Dust enters a robot's bin through a slot in its front wall, 60 wide and 16 high, and must not fall back out when the fan stops or the bin is carried. Design the valve on the inside.

Datum: the slot's centre on the wall's inner face, z up. The wall is flat and free around the slot; the bin's floor is at z −12 and the foam seal under its lid at z 22.5. The fan can pull up to 5 kPa, and the valve should open by 45° at a small part of that. Fluff, hair and grit pass all day. 100,000 a year, and no room for a spring or a pin.

A sheet of rubber can be valve and hinge at once, and hair finds no pin to wind round. I cut it from 1 mm EPDM on a steel-rule die: a plain rectangle, 64 × 24, with 2 mm corners.

It overlaps the slot by 2 mm at each side. Placed with its middle 1.5 mm above the slot's, it overlaps by 2.5 below and hangs 1.5 clear of the floor. Above the slot 5.5 mm remain, of which the top 4 are bonded to the wall; the rest bends.

With a stiffness of about 5 MPa, a free length of 20 mm swings its edge by 45° at roughly 250 Pa, a twentieth of what the fan can pull. When the air stops, the sheet springs flat against the wall again. How well it closes on trapped fluff has to be tried.

The part in FreeCAD (millimetres):

```python
"""Inlet flap, drawn flat about its own middle, which sits 1.5 above the slot's; x runs along the slot, y down the wall, z through the sheet."""

import FreeCAD as App
import Part
from FreeCAD import Vector

w, h, r = 64, 24, 2
thickness = 1

outline = Part.makeBox(w, h, thickness, Vector(-w / 2, -h / 2, 0))
corners = [
    e for e in outline.Edges
    if abs(e.Vertexes[0].X - e.Vertexes[1].X) < 1e-6
    and abs(e.Vertexes[0].Y - e.Vertexes[1].Y) < 1e-6
]

result = outline.makeFillet(r, corners)
Part.show(result)
```
